Two panes in a cold frame's lid meet at a bar across the middle. It carries their inner edges and ties the front and rear rails. Datum: the centre of the lid, and its underside.

- The lid is 20 mm thick. From 12.5 mm up, the rails' lips face each other at 162 mm from the centre.
- Below 10 mm, the rails stand back to 178 mm, each with a slot 10.5 mm deep, from 5 to 10 mm up, with a straight part 35.2 mm wide.
- Between lip and slot a 16 mm wide bead is pushed in from below after this bar is glued. The bead has a housing 35.8 mm wide, open from 4.7 mm upward.
- Panes are 2 mm thick, undersides 10 mm up, edges 11.5 mm from the centreline. Each grows 1.8 mm in heat and must never bind.
- Snow puts up to 75 N on the bar.

Outdoors; 3,000 a year.

I start from the rails' slots. They admit a tenon 35 mm wide and 5 thick, so the whole bar is 35 mm wide and the tenons need no side shoulders. Overall length is 376 mm, which puts 10 mm of each tenon into its slot. Under 75 N each end carries 37.5 N; at a lever of 21.4 mm that bends the tenon to 5.5 MPa, little for pine.

The upper half is 324 mm long and closes tight between the lips, which sets the frame's width when it is glued. The lower half is 323.2 mm, so the beads have some play when they go in.

Each side has a groove 8 mm deep and 2.5 high, starting 10 mm up. It leaves 2 mm beyond the pane's edge for growth and 0.5 mm above it, and a 19 mm web stays between the grooves. The bar is crosscut, then tenoned and grooved on the router.

CAD program (CadQuery, mm):

```python
"""Centre bar. Its upper shoulders close tight on the rails' lips; the lower ones leave play for the beads."""

import cadquery as cq

DEPTH = 400
LID_T = 20
FRAME_W = 38
BEAD_T = 10
BAR_W = 35
PANE_T = 2
PANE_LAP = 6
PANE_ROOM = 1
GROOVE_W = PANE_LAP + 2 * PANE_ROOM
STEP_D = PANE_T + 0.5
LIGHT_W = DEPTH - 2 * FRAME_W
TENON_T = 5
TENON_IN = 12
FIT = 0.8  # end play of the beads
SHORT_BEAD_L = LIGHT_W - FIT
BAR_L = DEPTH - 2 * TENON_IN

ON_END = (True, True, False)

grooves = (
    cq.Workplane("XY")
    .workplane(offset=BEAD_T)
    .rarray(1, BAR_W - GROOVE_W, 1, 2)
    .rect(LIGHT_W, GROOVE_W)
    .extrude(STEP_D)
)
lower = cq.Workplane("XY").box(SHORT_BEAD_L, BAR_W, BEAD_T, centered=ON_END)
tenons = (
    cq.Workplane("XY")
    .workplane(offset=BEAD_T)
    .rect(BAR_L, BAR_W)
    .extrude(-TENON_T)
)

bar = (
    cq.Workplane("XY")
    .workplane(offset=BEAD_T)
    .box(LIGHT_W, BAR_W, LID_T - BEAD_T, centered=ON_END)
    .cut(grooves)
    .union(lower)
    .union(tenons)
)

result = bar
```
